The first gear of a robot's wheel drive sits on the motor's shaft and must leave the gear case together with the motor.

- Datum: the motor's mounting face.
- The shaft is 8 mm in diameter and ends at 29.5 mm. It has a 2 mm cross hole at 24.5 mm.
- The mating wheel has 81 teeth of module 0.8 at 20°, on a shaft 39.6 mm away. Its teeth lie between 11 and 20 mm. The stage's ratio is 4.5.
- Motor and gear are withdrawn through a 22 mm bore.
- Torque is 0.64 N m continuous and 1.1 N m peak, in both directions, at 3,000 rpm, in grease.
- Demand is 1,000 a year.

Ratio and module give 18 teeth, just above the 17 where undercut begins at 20°. The tip diameter is 16 mm, so the gear passes the 22 mm bore. The teeth are 10 mm long and overlap the wheel by 0.5 mm at each end, which allows for small errors in axial position.

At peak torque the teeth carry 1.1 / 0.0072 = 153 N. Bending is 153 / (9 x 0.8 x 0.31), about 69 MPa. Wear at 3,000 turns a minute is the harder duty, so the piece is 16MnCr5 with case-hardened teeth and a ground bore.

Only 2.2 mm of metal lies between bore and tooth root, too little for a keyway. A 2 mm spring pin through a plain hub holds the gear instead. The hub is 12 mm across, under the 12.4 mm root diameter, so the hob runs out freely over it.

CAD program (build123d, mm):

```python
"""Motor pinion. z = 0 is the motor end of its teeth, 10.5 from the motor's mounting face; +z points away from the motor."""

import math
from build123d import *

SIDES = (-1, 1)  # the two flanks of a tooth
BACKLASH = 0.08
FIRST = (0.8, 18, 81)
CASE_FLOOR = 10
FIRST_W = 9
PIN_Z = 24.5


def along(x):
    """A plane square to x; its sketch axes are y and z."""
    return Plane.YZ.offset(x)


def pad(plane, face, amount, mode=Mode.ADD, at=((0, 0),), both=False):
    """Extrudes a face from a plane, once at each place."""
    with BuildSketch(plane, mode=Mode.PRIVATE) as sketch:
        with Locations(*at):
            add(face)
    extrude(sketch.sketch, amount=amount, dir=plane.z_dir, both=both, mode=mode)


def cut(plane, face, amount, at=((0, 0),), both=False):
    pad(plane, face, amount, Mode.SUBTRACT, at, both)


def disc(d):
    return Face(Wire.make_circle(d / 2))


def polar(r, degrees, about=(0, 0)):
    return about[0] + r * math.cos(math.radians(degrees)), about[1] + r * math.sin(math.radians(degrees))


def gear_face(module, teeth):
    """Involute teeth of 20 degrees, one of them on +x."""
    pitch, pressure = module * teeth / 2, math.radians(20)
    base, root, tip = pitch * math.cos(pressure), pitch - 1.25 * module, pitch + module
    start = max(base, root)

    def half_width(r):
        roll = math.acos(base / max(r, base))
        return math.degrees((math.pi * module / 2 - BACKLASH) / (2 * pitch) + math.tan(pressure) - pressure - math.tan(roll) + roll)

    edges, step = [], 360 / teeth
    for k in range(teeth):
        for s in SIDES:
            edges.append(Edge.make_three_point_arc(*(polar(r, k * step + s * half_width(r)) for r in (start, (start + tip) / 2, tip))))
            if start > root:
                edges.append(Edge.make_line(*(polar(r, k * step + s * half_width(r)) for r in (root, start))))
        edges.append(Edge.make_three_point_arc(*(polar(tip, k * step + s * half_width(tip)) for s in (-1, 0, 1))))
        edges.append(Edge.make_line(polar(root, k * step + half_width(root)), polar(root, (k + 1) * step - half_width(root))))
    return Face(Wire(edges))


PINION_HUB, PINION_L, PINION_Z = 12, 19, CASE_FLOOR + 0.5

with BuildPart() as pinion:
    pad(Plane.XY, gear_face(*FIRST[:2]), FIRST_W + 1)
    pad(Plane.XY, disc(PINION_HUB), PINION_L)
    cut(Plane.XY, disc(8), PINION_L)
    cut(along(0), disc(2), PINION_HUB, [(0, PIN_Z - PINION_Z)], both=True)

result = pinion.part
```
